Two gears of a servo turn freely, one above the other, on a fixed axle between two mouldings. Measured from the axle's lower seat, a brass bush holds it from 0 to 1.8 mm and another from 12.4 to 14.8, where the upper seat closes; both are bored 2.0 mm. The gears fill the space between. At stall the upper gear, which lies from 5.6 to 12.3 mm, presses on the axle with 344 N in all. The axle is pushed in by hand, the upper moulding is then lowered over it, and it must never hold the two mouldings apart. The gears run in grease at up to 3,700 rpm. Twenty thousand a year are required.

Bending decides this pin. The bush middles are 12.7 mm apart, and 344 N spread over 6.7 mm, taken at mid-span to be safe, gives 344 x (12.7 / 4 - 6.7 / 8) = 804 N mm. On a 2.0 mm pin that is about 1,000 MPa, too much for soft steel but well within hardened 100Cr6. At 1.5 mm diameter it would be 2,400. The hard surface also resists wear from the gears.

The length is 14.6 mm, 0.2 less than the distance between the seats, so the mouldings always close on each other first. The seats trap the pin, so it needs no groove, head or flat.

With a plain cylinder, the process can be that of a needle roller: cut from wire, hardened, then ground. Both ends have 0.3 mm chamfers. They guide the pin into the lower bush and the upper bush over the pin, and with both ends alike it can't go in upside down.

The model, in CadQuery:

```python
"""Centre axle."""

import cadquery as cq

LEAD_IN = 0.3
MOTOR_FACE_Z = 21.1
AXLE_D = 2.0
AXLE_PLAY = 0.2
BUSH_PROUD = 0.1
DECK_BUSH_Z, COVER_SEAT_Z = MOTOR_FACE_Z + BUSH_PROUD, 36.0
CENTRE_AXLE_L = round(COVER_SEAT_Z - AXLE_PLAY - DECK_BUSH_Z, 2)

result = (
    cq.Workplane("XY")
    .circle(AXLE_D / 2)
    .extrude(CENTRE_AXLE_L)
    .edges("%CIRCLE")
    .chamfer(LEAD_IN)
)
```
